- Needed: 200,000 a year. Underside of a 14 g indoor quadcopter; it carries the cell and steadies the motors. Datum: the board's underside, at its centre; depths run down.
- Motors at (±16, ±16): 6.0 mm cans, feet 7.6 deep. Two 0.55 mm leads climb each can to pads 4.15 mm inboard of its axis.
- Cell: 15 x 17.5 x 6 mm, under 1.9 mm of squeezed foam.
- Cover above the 1.0 mm board: a lug outside each motor, nose 5.15 mm from the axis, 0.6 mm high.
- Screws: 1.2 mm, heads 2.3 mm, 15.6 mm out on the diagonals, seated 0.9 deep.
- Landing skids: barbed pegs, 1.0 x 2.0 mm, at (±9.4, ±8.0), entering at 9.1 deep and hooking at 2.6.
- Switch at the rear: 6.7 wide, 1.4 high. A lamp 3.9 mm outboard of each motor.
- A 1.5 m fall brings 0.21 J, perhaps on one motor's corner.

One ABS moulding, open toward the board, holds everything that hangs below it.

- **Tub:** 16.2 x 18.0 mm inside at its floor, and 16.0 mm wide between the corner posts. The floor lies 7.9 mm deep: the cell's 6 mm plus the foam's 1.9 mm. The two end windows need slides in the mould.
- **Motor cages:** three ribs steady each can's foot, and the leads climb between them. The floor is 7.8 mm deep, 0.2 mm below the can, so the shell closes on the board first. The aircraft stands on a small foot under each cage when its skids are off.
- **Loops:** 0.95 mm thick, with an eye 1.8 mm high: board, lug and 0.2 mm of play. Notches 1.9 mm deep behind the legs lengthen them, so that they can spring 0.3 mm over the lug.
- **Corner posts:** tapered holes with 0.04 mm of play a side guide the pegs, and the barbs hook over the posts' tops.
- **Openings:** wells sink the screw heads; notches serve the switch and lamps.

The part in CadQuery (millimetres):

```python
"""Lower shell."""

import math
import cadquery as cq

HALF = 16  # motor axes from the centre, in x and in y
ARM = HALF * math.sqrt(2)
BOARD_Z, BOARD_T = 16, 1.0
WAIST, SIDE_R = 10.7, 17.5  # the board's hollow sides: nearest to the centre, radius
POD_R = 4.7
NECK_R, NECK_AT = 2.5, (-5.05, 5.15)  # the blend between pod and arm: radius, centre from the motor's axis
WALL = 0.9  # the thinnest that ABS fills over a whole shell
DRAFT, SHUT_OFF = 1, 5  # on plastic, and where steel shuts on steel
MOTOR_L = 12
CAP_D = 5.7
MOTOR_Z = 20.4  # front face of the can
SCREW_AT = 15.6  # along the diagonal
WELL_D, CLEAR_D = 2.5, 1.4
WELL_BOSS_D, WELL_BOSS_DEPTH = 4.2, 3.7
GRIP_D = 5.95
CRUSH_R = 0.2
LUG_H = 0.6
CHANNEL = [(0, 0.1), (1.9, 0.25), (3.0, 0.7), (3.5, 1.3)]  # depth, inset from the board's edge
CUP = [(4.69, 0), (4.63, 1.6), (4.5, 3.2)]  # radius, depth
CAGE_BORE_R, GALLERY_R, GALLERY_DEPTH = 3.05, 3.68, 2.0  # only the three ribs come close to the can; a lead passes anywhere between them
CHUTE = [(0, 3.5, 4.95, 0.7), (WELL_BOSS_DEPTH + 0.1, 2.3, 4.3, 0.8)]  # the leads' funnel on the arm's side: depth, width, reach from the motor's axis, corner
RIB_W, RIB_R, RIB_EDGE_R, SPOKE_W = 2.3, 4.05, 0.6, 1.6
SEAT_DEPTH = BOARD_Z - MOTOR_Z + MOTOR_L + 0.2  # the can has end play over the cage's floor
FLOOR_DISH = 0.3  # the leads cross the floor under the brush cap
BELLY, CAGE_DEPTH = 8.8, 9.0
FOOT_D, FOOT_DEPTH = 1.6, 10
LOOP_R, LOOP_T, LOOP_H, LOOP_ROOT = 4.85, 0.95, 2.85, 3.15  # as thick as ABS needs to fill it
LOOP_PLAY = 0.2  # over the lug: the bar dips while it is sprung out, and the board's thickness varies
LOOP_W, LOOP_ANGLE, LOOP_EYE_W, LOOP_EYE_H = 7.6, 49, 5.3, BOARD_T + LUG_H + LOOP_PLAY
LOOP_SLOT, LOOP_SLOT_FROM, LOOP_SLOT_ANGLE, LOOP_CROOK_R = 1.9, 2.3, 56, 0.45  # the cup is notched behind each leg, which springs from this depth
LAMP_W = 2.8
LAMP_DEPTH = 0.9
TUB_W, TUB_L, TUB_WALL = 18.4, 20.2, 0.95
PANEL_TOP, PANEL_FOOT = (4.2, 10.75), (3.3, 10.45)  # half width, distance from the centre
WINDOW_W, WINDOW_H, WINDOW_DEPTH = 2.4, 2.8, 4.4
FLOOR_SLOT_W, FLOOR_SLOT_L, FLOOR_SLOT_PITCH = 3, 11, 5
POST_X, POST_Y, POST_W, POST_L, POST_DEPTH = 9.4, 8.1, 2.9, 4.2, 9.1
PEG_Y, PEG_W, PEG_L, PEG_PLAY = 8.0, 1.0, 2.0, 0.04  # a skid's peg, tapered like its hole in the post
PEG_H = POST_DEPTH - CHANNEL[-1][0] + WALL
SWITCH_SLOT_W, SWITCH_SLOT_H = 7.4, 1.7
SOLDER_W, SOLDER_H = 8.7, 0.3  # relief for the switch's soldered feet
SWITCH_Y = 9.15
SWITCH_L = 2.6


def polar(r, angle):
    return r * math.cos(math.radians(angle)), r * math.sin(math.radians(angle))


def lean(height, angle=DRAFT):
    """How far a drafted face moves over a height."""
    return height * math.tan(math.radians(angle))


def around(body, radius, count, angle=0):
    """Copies of a body round the z axis, each with its x pointing outward."""
    shape = body.val()
    return cq.Workplane("XY").polarArray(radius, angle, 360, count).eachpoint(lambda loc: shape.moved(loc))


def turned(profile, start=0, arc=360):
    """A profile of radii and heights, revolved about the z axis from a starting angle."""
    return (
        cq.Workplane("XZ")
        .polyline(profile)
        .close()
        .revolve(arc, (0, 0, 0), (0, 1, 0))
        .rotate((0, 0, 0), (0, 0, 1), start)
    )


def rounded(width, length, corner, at):
    """A rectangle with round corners, centred on a point."""
    return cq.Sketch().rect(width, length).vertices().fillet(corner).moved(cq.Location(at))


def notch(width, depth, draft):
    """The section of a notch that is open at the board's face."""
    foot = width / 2 - lean(depth, draft)
    return [(-width / 2, 0), (width / 2, 0), (foot, -depth), (-foot, -depth)]


def crush_ribs(entry, end, angle=0):
    """Three ribs round a motor can, each with a lead-in at the height where the can enters."""
    lead = math.copysign(0.6, end - entry)
    rib = turned([(0, entry), (0.05, entry), (CRUSH_R, entry + lead), (CRUSH_R, end), (0, end)])
    return around(rib, GRIP_D / 2 + CRUSH_R, 3, angle)


def cross(z, inset):
    """The board's four arms as far as the motor axes, drawn in from its edge."""
    tip, side = ARM - 1.5, (WAIST + SIDE_R) / math.sqrt(2)
    half = side - math.sqrt((SIDE_R + inset) ** 2 - (tip - side) ** 2)  # half the width of an arm's end
    corner, spread = math.hypot(tip, half), math.degrees(math.atan2(half, tip))
    outline = cq.Workplane("XY", origin=(0, 0, z)).moveTo(*polar(corner, spread - 45))
    for a in (0, 90, 180, 270):
        outline = outline.threePointArc(polar(WAIST - inset, a), polar(corner, a + 45 - spread))
        outline = outline.lineTo(*polar(corner, a + 45 + spread))
    return outline.close().val()


def neck(depth, inset):
    """The blends between a pod and its arm, which fade away from the board's face."""
    piece = cq.Workplane("XY").center(NECK_AT[0] - 0.3 + 1, 0).rect(2, 6.4).extrude(-depth)
    for side in (-1, 1):
        foot = cq.Vector(NECK_AT[0], side * NECK_AT[1], -depth)
        piece = piece.cut(cq.Solid.makeCone(NECK_R + inset + 0.85, NECK_R + inset, depth, foot))
    return piece


def loop_eye():
    """The opening in a loop, seen from the pod's axis and carried on down between its legs."""
    top, foot = LOOP_EYE_W / 2 - lean(LOOP_EYE_H, 3), LOOP_EYE_W / 2 + lean(LOOP_ROOT, 3)
    return (
        cq.Workplane("YZ")
        .polyline([(-foot, -LOOP_ROOT), (foot, -LOOP_ROOT), (top, LOOP_EYE_H), (-top, LOOP_EYE_H)])
        .close()
        .extrude(2 * LOOP_R)
        .edges("|X and >Z")
        .fillet(0.35)
    )


def loop():
    """The loop at a pod's tip that clicks over the canopy's lug."""
    outer, root, half = LOOP_R + LOOP_T, CUP[2][0] - 0.4, LOOP_W / 2
    crook = LOOP_R - lean(LOOP_SLOT, SHUT_OFF)
    profile = (
        cq.Sketch()
        .polygon([
            (root, -LOOP_ROOT), (LOOP_R, -LOOP_ROOT), (outer - lean(LOOP_SLOT), -LOOP_SLOT), (outer, 0), (outer - lean(LOOP_H, DRAFT / 2), LOOP_H),
            (LOOP_R + 0.38, LOOP_H), (LOOP_R + lean(LOOP_H, DRAFT / 2), LOOP_H - 0.55), (LOOP_R, 0), (crook, -LOOP_SLOT), (root, -LOOP_SLOT),
            (root, -LOOP_ROOT),
        ])
        .vertices(cq.selectors.NearestToPointSelector((crook, -LOOP_SLOT, 0)))
        .fillet(LOOP_CROOK_R)
    )
    side = [(half - lean(LOOP_ROOT), -LOOP_ROOT), (half, 0), (half - lean(LOOP_H), LOOP_H)]
    outline = (
        cq.Workplane("YZ")
        .polyline(side + [(-y, z) for y, z in side[::-1]])
        .close()
        .extrude(outer + 1)
        .edges("|X and >Z")
        .fillet(1.0)
    )
    return (
        cq.Workplane("XZ")
        .placeSketch(profile)
        .revolve(2 * LOOP_ANGLE, (0, 0, 0), (0, 1, 0))
        .rotate((0, 0, 0), (0, 0, 1), -LOOP_ANGLE)
        .intersect(outline)
        .cut(loop_eye())
    )


def loop_slots():
    """The notches in the cup that free the loop's legs."""
    ring = turned([(CAGE_BORE_R, 0), (CAGE_BORE_R, -LOOP_SLOT), (LOOP_R - lean(LOOP_SLOT, SHUT_OFF), -LOOP_SLOT), (LOOP_R, 0)], -60, 120)
    wedge = (
        cq.Workplane("XY")
        .polyline([(0, 0), polar(2 * LOOP_R, -LOOP_SLOT_ANGLE), polar(2 * LOOP_R, LOOP_SLOT_ANGLE)])
        .close()
        .extrude(-LOOP_SLOT, taper=DRAFT)
    )
    middle = cq.Workplane("YZ").polyline(notch(2 * LOOP_SLOT_FROM, LOOP_SLOT, -DRAFT)).close().extrude(2 * LOOP_R)
    return ring.intersect(wedge).cut(middle).cut(loop())


def rib_outline(z, inset):
    """The section of a cage's rib, drawn in all round."""
    half, edge, tip, inner = RIB_W / 2 - inset, RIB_EDGE_R - inset, RIB_R - inset, CAGE_BORE_R - 0.5 + inset
    root = math.sqrt(inner**2 - half**2)
    y = RIB_W / 2 - RIB_EDGE_R  # the centre of the rounded edge
    x = math.sqrt((RIB_R - RIB_EDGE_R) ** 2 - y**2)
    angle = math.degrees(math.atan2(y, x))
    dx, dy = polar(edge, (angle + 90) / 2)
    return (
        cq.Workplane("XY", origin=(0, 0, z))
        .moveTo(root, -half)
        .lineTo(x, -half)
        .threePointArc((x + dx, -y - dy), polar(tip, -angle))
        .threePointArc((tip, 0), polar(tip, angle))
        .threePointArc((x + dx, y + dy), (x, half))
        .lineTo(root, half)
        .threePointArc((inner, 0), (root, -half))
        .close()
        .val()
    )


def cage():
    """A pod's cup, its three ribs and their floor, before the bore."""
    rib_top = 0.5 - CUP[2][1]
    rib = (
        cq.Workplane(obj=cq.Solid.makeLoft([rib_outline(rib_top, 0), rib_outline(-CAGE_DEPTH, lean(rib_top + CAGE_DEPTH))], True))
        .edges("<Z")
        .filter(lambda e: math.hypot(e.Center().x, e.Center().y) > CAGE_BORE_R - 0.2)
        .fillet(0.35)
    )
    spoke = (
        cq.Workplane("XY", origin=(0, 0, -SEAT_DEPTH))
        .center((CAGE_BORE_R - 0.4) / 2, 0)
        .rect(CAGE_BORE_R + 0.4, SPOKE_W)
        .extrude(SEAT_DEPTH - CAGE_DEPTH, taper=DRAFT)
    )
    foot = (
        cq.Workplane(obj=cq.Solid.makeCone(FOOT_D / 2 - 0.15, FOOT_D / 2 - 0.05, FOOT_DEPTH - CAGE_DEPTH, cq.Vector(0, 0, -FOOT_DEPTH)))
        .edges("<Z")
        .fillet(0.4)
    )
    rim, middle, base = [(r, -d) for r, d in CUP]
    cup = (
        cq.Workplane("XZ")
        .moveTo(*rim)
        .threePointArc(middle, base)
        .lineTo(0, -CUP[2][1])
        .lineTo(0, 0)
        .close()
        .revolve(360, (0, 0, 0), (0, 1, 0))
        .rotate((0, 0, 0), (0, 0, 1), 180)
    )
    return (
        foot.union(around(spoke, 0, 3))
        .union(around(rib, 0, 3))
        .union(cup)
        .union(loop())
        .union(neck(CHANNEL[2][0], 0.16))
    )


def cage_lands():
    """What the bore leaves of a cage's three ribs: each begins with a ramp under the gallery."""
    ring = turned([(CAGE_BORE_R + 0.03, -GALLERY_DEPTH - 0.8), (CAGE_BORE_R - 0.02, -SEAT_DEPTH), (GALLERY_R + 0.1, -SEAT_DEPTH), (GALLERY_R + 0.1, 0.1 - GALLERY_DEPTH)], 60)
    wedge = (
        cq.Workplane("XY", origin=(0, 0, -SEAT_DEPTH))
        .polyline([(2, -0.7), (4.5, -2.3), (4.5, 2.3), (2, 0.7)])
        .close()
        .extrude(SEAT_DEPTH, taper=DRAFT / 2)
    )
    return around(ring.intersect(wedge), 0, 3)


def cage_bore():
    """The can's bore with short ribs that steady its foot, the ways of its leads, and the notches for lamp and loop."""
    bore = turned([
        (0, 0), (0, -SEAT_DEPTH - FLOOR_DISH), (CAP_D / 2 - 0.6, -SEAT_DEPTH - FLOOR_DISH), (CAP_D / 2 - 0.4, -SEAT_DEPTH), (CAGE_BORE_R + 0.05, -SEAT_DEPTH),
        (GALLERY_R - 0.04, -CUP[2][1] - 0.1), (GALLERY_R, 0),
    ], 60)
    chute = (
        cq.Workplane("XY")
        .placeSketch(*(rounded(reach - 1, width, corner, (-(reach + 1) / 2, 0, -depth)) for depth, width, reach, corner in CHUTE))
        .loft(ruled=True)
    )
    lamp = (
        cq.Workplane("YZ", origin=(CAGE_BORE_R, 0, 0))
        .polyline(notch(LAMP_W, LAMP_DEPTH, 20))
        .close()
        .extrude(POD_R - CAGE_BORE_R)
    )
    return (
        bore.cut(cage_lands())
        .cut(crush_ribs(2.2 - SEAT_DEPTH, -SEAT_DEPTH))
        .union(chute)
        .union(lamp)
        .union(loop_slots())
    )


def tub(inset, depth):
    """The cell's tub with the raised panels at its ends."""
    sections = []
    for z, (half, far) in ((0, PANEL_TOP), (-depth, PANEL_FOOT)):
        x, y = TUB_W / 2 - inset - lean(-z), TUB_L / 2 - inset - lean(-z)
        half, far = half - inset, far - inset
        section = (
            cq.Sketch()
            .polygon([
                (half, y), (half, far), (-half, far), (-half, y), (-x, y), (-x, -y),
                (-half, -y), (-half, -far), (half, -far), (half, -y), (x, -y), (x, y), (half, y),
            ])
            .vertices(">X or <X")
            .fillet(1.2 - inset / 2)
            .reset()
            .vertices(">Y or <Y")
            .fillet(0.25)
        )
        sections.append(section.moved(cq.Location((0, 0, z))))
    return cq.Workplane("XY").placeSketch(*sections).loft(ruled=True)


def posts(z0, grow0, z1, grow1):
    """The four corner posts."""
    post = (
        cq.Workplane("XY")
        .placeSketch(*(rounded(POST_W + grow, POST_L + grow, 0.9, (0, 0, z)) for z, grow in ((z0, grow0), (z1, grow1))))
        .loft()
        .val()
    )
    return cq.Workplane("XY").rarray(2 * POST_X, 2 * POST_Y, 2, 2).eachpoint(lambda loc: post.moved(loc))


def well_boss():
    """The swelling under an arm, round its screw's well."""
    cone = cq.Solid.makeCone(WELL_BOSS_D / 2, WELL_BOSS_D / 2 + lean(WELL_BOSS_DEPTH), WELL_BOSS_DEPTH, cq.Vector(0, 0, -WELL_BOSS_DEPTH))
    return cq.Workplane(obj=cone).edges("<Z").fillet(0.45)


def tub_room():
    """The cell's room, less the corner posts."""
    return tub(TUB_WALL, BELLY - WALL).cut(posts(-BELLY, -0.05, WALL - CHANNEL[-1][0], -0.2))


def shell_skin():
    return (
        cq.Workplane(obj=cq.Solid.makeLoft([cross(-depth, inset) for depth, inset in CHANNEL]))
        .union(tub(0, BELLY))
        .union(posts(-POST_DEPTH, -0.06, -1, 0.1))
        .union(around(well_boss(), SCREW_AT, 4, 45))
        .union(around(cage(), ARM, 4, 45))
    )


def shell_room():
    """All that is hollow in the lower shell, seen from the board."""
    well_wall = cq.Workplane("XY").box(WELL_D + 1.5, 8, BELLY, centered=(True, True, False)).translate((0, 0, -BELLY))
    room = (
        cq.Workplane(obj=cq.Solid.makeLoft([cross(0, WALL + 0.1), cross(WALL - CHANNEL[-1][0], WALL + 0.7)], True))
        .intersect(cq.Workplane("XY").cylinder(2 * BELLY, SCREW_AT))
        .cut(around(well_wall, SCREW_AT, 4, 45))
        .union(tub_room())
        .union(around(cage_bore(), ARM, 4, 45))
    )
    for width, height in ((SWITCH_SLOT_W, SWITCH_SLOT_H), (SOLDER_W, SOLDER_H)):
        room = room.union(
            cq.Workplane("XZ", origin=(0, SWITCH_Y - 1, 0))
            .polyline(notch(width, height, 3))
            .close()
            .extrude(-SWITCH_L - 1)
        )
    return room


def tub_window(side):
    sections = [
        rounded(WINDOW_W + grow, WINDOW_H + grow, 0.3, (0, -WINDOW_DEPTH, -side * far))
        for far, grow in ((PANEL_FOOT[1] - WALL - 0.5, 0), (PANEL_TOP[1] + 0.2, 0.15))
    ]
    return cq.Workplane("XZ").placeSketch(*sections).loft(ruled=True)


def shell_outside():
    narrower = 2 * lean(WALL, 3)
    floor_slot = (
        cq.Workplane("XY", origin=(0, 0, -BELLY))
        .slot2D(FLOOR_SLOT_L, FLOOR_SLOT_W, 90)
        .workplane(offset=WALL)
        .slot2D(FLOOR_SLOT_L - narrower, FLOOR_SLOT_W - narrower, 90)
        .loft(ruled=True)
    )
    well = cq.Workplane(
        obj=cq.Solid.makeCone(WELL_D / 2 + 0.05, WELL_D / 2, CHANNEL[-1][0], cq.Vector(0, 0, -WALL - CHANNEL[-1][0]))
    ).union(cq.Workplane("XY").circle(CLEAR_D / 2).extrude(-WALL))
    peg_holes = (
        cq.Workplane("XY", origin=(0, 0, -POST_DEPTH))
        .rarray(2 * POST_X, 2 * PEG_Y, 2, 2)
        .rect(PEG_W + 2 * PEG_PLAY, PEG_L + 2 * PEG_PLAY)
        .extrude(PEG_H, taper=DRAFT / 2)
    )
    peg_leads = (
        cq.Workplane("XY", origin=(0, 0, -POST_DEPTH))
        .rarray(2 * POST_X, 2 * PEG_Y, 2, 2)
        .rect(PEG_W + 0.5, PEG_L + 0.5)
        .extrude(0.5, taper=30)
    )
    outside = shell_skin()
    for x in (-FLOOR_SLOT_PITCH, 0, FLOOR_SLOT_PITCH):
        outside = outside.cut(floor_slot.translate((x, 0, 0)))
    return outside.cut(around(well, SCREW_AT, 4, 45)).cut(peg_holes).cut(peg_leads)


shell = shell_outside().cut(shell_room())
for side in (-1, 1):
    shell = shell.cut(tub_window(side))

result = shell
```
